A spacer is needed between a post's shoulder and the inner ring of a taper bearing; its length sets the preload of a bearing pair, and it is fitted to each unit after measuring. The post is 75.02 mm across with a 0.6 mm corner fillet under the shoulder, whose face reaches 82 mm diameter; the bearing ring's face, flat from 78 to 91.5 mm diameter, lies nominally 16 mm below, and its rotating outer parts must not be touched. The spacer drops in from above through a mounted 85 mm lip seal, meets only splashed oil, does not turn, and is wanted 400 times a year.

Only two faces matter here: they must be flat, parallel and the right distance apart. The sleeve is turned and parted from C45 tube, then both ends are ground to the length measured for that unit, 16 mm nominal. Nothing slides on it, so it is left unhardened.

The 75.2 mm bore clears the post by 0.09 mm all round, so the sleeve drops on without force and still sits central. The upper bore edge has a 1 mm chamfer to clear the fillet under the shoulder; without it the sleeve would ride on the corner and give a false length. Grinding that end shortens the chamfer, and one of 0.6 mm has only 0.09 mm to spare, so it is turned 1 mm deep and at least 0.6 mm must be left.

The outside is 82 mm. That reaches the edge of the shoulder face, keeps the sleeve on the inner ring and passes the seal freely: the unstretched lip of an 85 mm seal is 1 to 2 mm smaller than its shaft, so 83 to 84 mm, which leaves 0.5 to 1 mm all round. A sleeve of 84 mm would have no such gap, and its square lower edge could cut the lip. At 82 mm the sleeve bears on a ring about 2 mm wide at either end.

The part in CadQuery (millimetres):

```python
"""Preload sleeve. Between the post's shoulder and the upper cone; ground to the length that preloads the output bearings.
z counts from the machine's base: the shoulder is at 128, the bearing ring's face at 112"""

import cadquery as cq

OUTPUT_BEARING = (75, 105, 20, 16)
CAGE = 4  # room for the cage behind a cup
SHOULDER_Z = 128
WELL_Z = 88
UPPER_Z = WELL_Z + CAGE
SLEEVE_BORE, SLEEVE_D, SLEEVE_Z = 75.2, 82, UPPER_Z + OUTPUT_BEARING[2]  # the sleeve passes the post seal, whose free lip is 83 to 84
OUTER_CHAMFER, BORE_CHAMFER = 0.3, 1  # grinding must leave 0.6 of the bore's, to clear the post's fillet

result = (
    cq.Workplane("XY", origin=(0, 0, SLEEVE_Z))
    .circle(SLEEVE_D / 2)
    .circle(SLEEVE_BORE / 2)
    .extrude(SHOULDER_Z - SLEEVE_Z)
    .faces(">Z")
    .edges(cq.selectors.RadiusNthSelector(-1))
    .chamfer(OUTER_CHAMFER)
    .faces(">Z")
    .edges(cq.selectors.RadiusNthSelector(0))
    .chamfer(BORE_CHAMFER)
)
```
